The front of a switch box, 224 x 419 mm, needs a hinged door that sheds rain, keeps out dust and opens at least 140 degrees; the box hangs on a wall, and 3,000 are built a year. From the box's left face, bottom and front rim, a 6 mm foam gasket inside the door is squeezed to 4 mm on the rim, and the hinge leaves stand behind the rim with their outer faces 2.9 mm left of the box, at heights 72 and 347. Two latches pull back on the door's right edge at heights 53 and 366, and a catch inside, at x 196 to 211 and height 277, takes 210 N when someone pulls the free edge with the switch on.

Rain runs down the front and must not find a seam, so the door is drawn from one blank and its corners are closed without welding. DC01 is a drawing grade. The 1.5 mm blank is laser-cut, drawn, trimmed and pierced, then powder coated.

A skirt 16 mm deep runs all round and laps the rim by 10.5 mm, which covers the gasket from outside. The door is 232.8 mm wide, so the inner face of the left skirt lies exactly on the hinge leaves and can be welded to them. It is 428 mm high, 3 mm clear of the box at top and bottom.

A flat sheet of this size would bow between the latches. A raised panel, 160 x 328 mm at its foot and 17 high, stiffens it. Its walls rise at only 35 degrees, so the sheet stretches by about 11 mm across the panel; upright walls would ask 34 mm and could tear it. Two 3.1 mm holes in the panel take rivets.

The catch sets the panel's width. On the inside the bend at the panel's foot ends at x 195, so the whole catch lies on flat sheet and can be welded. With a panel 172 mm wide the bend would reach x 201, and 5 of the catch's 15 mm would hang over it, up to 1.2 mm off the sheet.

CAD program (CadQuery, mm):

```python
"""Door. The origin is the door's centre, at x 112 and height 209.5 on the box; y points up and z to the front, and z = 0 lies 4 mm in front of the box's rim."""

import cadquery as cq
from math import radians, tan

WIDTH = 224
HEIGHT = 419
SHEET = 1.5
PIN_OUT = 4.5
KNUCKLE_R = 1.6
DOOR_W, DOOR_H = WIDTH + 2 * (PIN_OUT - KNUCKLE_R + SHEET), 428
DOOR_SKIRT = 16
DOOR_R = 6
PANEL_W, PANEL_H, PANEL_R, PANEL_RISE, PANEL_SLOPE = 160, 328, 40, 17, 55  # the width leaves flat sheet under the catch, from x 196 on the box
PANEL_RIVETS = [(WIDTH / 2, 159), (WIDTH / 2, 274)]


def rect(w, h, r):
    return cq.Sketch().rect(w, h).vertices().fillet(r)


def door_form(inset):
    """The solid under the door's outer (inset 0) or inner (inset SHEET) skin; z = 0 is the inner face."""
    face, shift = SHEET - inset, inset * tan(radians(90 - PANEL_SLOPE) / 2)
    w, h, pw, ph = DOOR_W / 2 - inset, DOOR_H / 2 - inset, PANEL_W / 2 - shift, PANEL_H / 2 - shift
    skirt = (
        cq.Workplane("XY", origin=(0, 0, SHEET - DOOR_SKIRT))
        .placeSketch(rect(2 * w, 2 * h, DOOR_R - inset))
        .extrude(DOOR_SKIRT - inset)
        .faces(">Z")
        .edges()
        .fillet(3 * SHEET - inset)
    )
    panel = (
        cq.Workplane("XY", origin=(0, 0, face))
        .placeSketch(rect(2 * pw, 2 * ph, PANEL_R - shift))
        .extrude(PANEL_RISE, taper=PANEL_SLOPE)
    )
    foot = cq.selectors.BoxSelector((-pw - 1, -ph - 1, face - 1), (pw + 1, ph + 1, face + 1))
    return (
        skirt.union(panel)
        .edges(foot)
        .fillet(10 + inset)
        .faces(">Z")
        .edges()
        .fillet(14 - inset)
    )


def on_door(points):
    return [(x - WIDTH / 2, z - HEIGHT / 2) for x, z in points]


rivet_holes = cq.Workplane("XY").pushPoints(on_door(PANEL_RIVETS)).circle(3.1 / 2).extrude(2 * PANEL_RISE)

result = door_form(0).cut(door_form(SHEET)).cut(rivet_holes)
```
